If a robot's shoulder runs past its range, a striker on the turning side must push your part along an arc and crush a urethane bar. We need 150 a year.

Datum: the joint's axis, and the top face of the fixed aluminium disc, z up. The disc has an arc pocket of 68 mm mean radius, 19 mm wide and 17 mm deep. Your part lies in it between two bars, each 15 mm wide, 12 mm high and 45 mm long, which rest on its floor. We mill the pocket's length to suit; the whole stop may span 130°. A fixed flange on the disc covers everything beyond radius 70.5 mm.

The striker is a radial steel pin of 10 mm diameter, its axis at z = 31.5 mm, reaching from radius 44 to 68 mm. At contact its axis must stand 9° from your part's middle, on either side. The flange of a fixed reducer lies on the disc within radius 47.5 mm and is 8 mm high.

One hit brings 23 J and pushes with 2.7 kN at 68 mm radius. Cleanroom grease is allowed.

The pin strikes about 42 mm above the bar's middle, so the part tries to tip and jam. I make its body long, 40° or 47 mm of arc, and grease it. It is 18.6 mm wide and 16.8 mm high, which leaves 0.2 mm a side and 0.2 mm under the flange that holds it down.

A nose rises from the body to 3 mm above the pin's axis. It lies between radius 59 and 69.8 mm, so it passes inside the flange. Its flanks are angled to lie along the pin at 9°, which gives line contact instead of a corner.

At the nose's foot the force is 2.7 kN x 68 ÷ 63.5 = 2.9 kN, on a lever of 31.7 mm. With a section of about 161 mm³ that is 570 MPa. Aluminium or mild steel would bend.

I therefore mill it in one piece from 42CrMo4 bought quenched and tempered, so no hardening distorts it afterwards. Nickel plating stops rust.

The part in CadQuery (millimetres):

```python
"""Shoulder slide."""

import math
import cadquery as cq

NOSE_END = 69.5
NOSE_OVER = 3
DOG_D = 10
DOG_Z = 12.5
STOP_PLAY = 0.2
SHOULDER_RANGE = 340
SHOULDER_GEAR_OUT_Z = 19  # size 20; counts from the seat of its flange


class Stop:
    """An end stop: a steel slide lies between two urethane bars in an arc pocket, and crushes one of them when its nose is struck; slide is half its angle."""

    def __init__(self, r, width, depth, slide):
        self.r = r
        self.width = width
        self.depth = depth
        self.slide = slide


SHOULDER_STOP = Stop(68, 19, 17, 20)


def polar(r, angle):
    return r * math.cos(math.radians(angle)), r * math.sin(math.radians(angle))


def mirrored(half):
    """A symmetric outline from its corners on the +y side."""
    return [(x, -y) for x, y in half] + half[::-1]


def sector(r, half, width):
    """Part of a ring about +x, with square ends."""
    inner, outer = r - width / 2, r + width / 2
    return (
        cq.Workplane("XY")
        .moveTo(*polar(inner, -half))
        .lineTo(*polar(outer, -half))
        .threePointArc((outer, 0), polar(outer, half))
        .lineTo(*polar(inner, half))
        .threePointArc((inner, 0), polar(inner, -half))
        .close()
    )


def slide(stop, nose, height):
    """It stands on the floor of its pocket, on +x of the joint's axis.."""
    return (
        sector(stop.r, stop.slide, stop.width - 2 * STOP_PLAY)
        .extrude(stop.depth - STOP_PLAY)
        .union(cq.Workplane("XY").polyline(nose).close().extrude(height))
    )


angle = math.radians((360 - SHOULDER_RANGE) / 2 - 1)
# each flank lies along the dog that strikes it
nose = mirrored([
    (x, x * math.tan(angle) - DOG_D / 2 / math.cos(angle))
    for x in (SHOULDER_STOP.r - SHOULDER_STOP.width / 2 + 0.5, NOSE_END)
])

result = slide(SHOULDER_STOP, nose, SHOULDER_STOP.depth + SHOULDER_GEAR_OUT_Z + DOG_Z + NOSE_OVER)
```
